- Job: hold down the foot of a tank strap on a trailer. The strap is stainless steel, 30 mm wide and only 1 mm thick. It comes down the tank's side, bends outwards and lies flat on a base plate.
- Screw: one M6 through the foot, 25 mm from the upright part's outer face. The foot ends 14 mm beyond the screw.
- Bend: 3 mm inside radius, on the side where this part lies.
- Load: the strap pulls up with 660 N in ruts. The thin foot must not peel up or crease at the screw.
- Surroundings: spray liquid, rain, and bare hands when the tank is changed.
- Number: four to a trailer, 120 a year.

A screw head alone would leave some 20 mm of 1 mm strap to bend, and 660 N would fold it at once. A stiff plate on top moves the hold right up to the bend.

The plate is 30 mm wide, like the strap, and 35.5 mm long. Its toe is 21.5 mm from the screw, half a millimetre short of the bend's start, so it presses on flat strap only. Its heel ends with the foot, 14 mm beyond the screw.

With the pull at the toe, the plate bends at the screw hole by 660 x 21.5 = 14 N m. Five millimetres of thickness, less the 6.6 mm hole, gives 146 MPa, below the yield of 304. Three millimetres would give about 400 MPa.

Stainless steel suits the strap and the spray liquid. The plate is laser-cut and tumbled, which takes the sharp edges off for bare hands.

The model, in FreeCAD:

```python
"""Strap clamp."""

import FreeCAD as App
import Part
from FreeCAD import Vector

TANK_Y = 170
TANK_GROOVE = 4
STRAP_W, STRAP_T, STRAP_BOLT_Y, STRAP_HEEL, STRAP_BEND, STRAP_CLAMP_T = 30, 1, 192, 14, 3, 5
CLEAR = {3: 3.4, 4: 4.5, 5: 5.5, 6: 6.6, 8: 9, 10: 11, 12: 13, 20: 21}


def make_strap_clamp():  # holds a strap's foot down right up to its bend
    toe = TANK_Y - TANK_GROOVE + STRAP_T + STRAP_BEND + 0.5 - STRAP_BOLT_Y
    clamp = Part.makeBox(STRAP_W, STRAP_HEEL - toe, STRAP_CLAMP_T, Vector(-STRAP_W / 2, toe, 0))
    corners = [e for e in clamp.Edges if e.BoundBox.ZLength > STRAP_CLAMP_T / 2]
    clamp = clamp.makeFillet(2, corners)
    return clamp.cut(Part.makeCylinder(CLEAR[6] / 2, STRAP_CLAMP_T))


result = make_strap_clamp()
Part.show(result)
```
